A pressure regulator in a high-purity gas line shuts with a sprung poppet. This part keeps the poppet's shank upright at the bottom of a blind well.

- Datum: the well's floor. The well is 12 mm in diameter.
- The shank is 4.45 mm in diameter. Its end is 0.6 mm above the floor when the poppet is shut and touches the floor when it is fully open.
- The poppet's spring stands on this part, 7.5 mm above the floor. It measures 5 mm inside and 7.4 mm outside, and presses with 47 N shut and 55 N open.
- The space under the shank must be open to purge gas.
- It sits in argon, helium, nitrogen or oxygen at up to 20.7 bar, from −10 to 71 °C. Grease and rubber are ruled out.
- 1,200 are needed a year.

The shank has to slide without grease, in oxygen too, so the guide is PCTFE, turned from rod. It runs dry on steel.

The outside is 11.92 mm, which leaves 0.08 mm in the well. Between 20 and 71 °C the plastic outgrows the steel by about 12 × 51 × 0.000054 = 0.03 mm, so it doesn't jam. The 4.5 mm bore gives the shank 0.05 mm of play.

A length of 7.5 mm puts the spring's foot at its height. The spring holds the guide on the floor, so it needs no other fixing.

With a plain bush, gas under the shank could leave only through the sliding fit. A slot 3 mm wide and 1 mm deep therefore crosses the foot, and two 1.5 mm holes rise from it to the top. They stand 4.4 mm from the axis, almost wholly outside the spring, and leave 0.8 mm of wall.

CAD program (OpenSCAD, mm):

```openscad
// Poppet guide.

$fn = 96;

EDGE = 0.3;  // broken edges
WELL = 12;
PURGE_HOLE = 1.5;
POPPET_SHANK = 4.5;
GUIDE_LONG = 7.5;
GUIDE_SLOT = 3;
GUIDE_SLOT_DEEP = 1;
GUIDE_HOLE_AT = 4.4;

eps = 0.01;

module bore(d, z0, z1) {
    translate([0, 0, z0 - eps])
        cylinder(d = d, h = z1 - z0 + 2 * eps);
}

// sleeve with a bevel at the foot of its outside and at the top of its bore
module sleeve(d, hole, long) {
    rotate_extrude()
        polygon([
            [hole / 2, 0],
            [d / 2 - EDGE, 0],
            [d / 2, EDGE],
            [d / 2, long],
            [hole / 2 + EDGE, long],
            [hole / 2, long - EDGE]
        ]);
}

module guide() {
    difference() {
        sleeve(WELL - 0.08, POPPET_SHANK, GUIDE_LONG);  // the poppet spring holds it on the well's floor

        // slot and holes let the purge gas under the poppet's foot
        cube([WELL, GUIDE_SLOT, 2 * GUIDE_SLOT_DEEP], center = true);
        for (a = [0, 180])
            rotate([0, 0, a])
                translate([GUIDE_HOLE_AT, 0, 0])
                    bore(PURGE_HOLE, 0, GUIDE_LONG);
    }
}

guide();
```
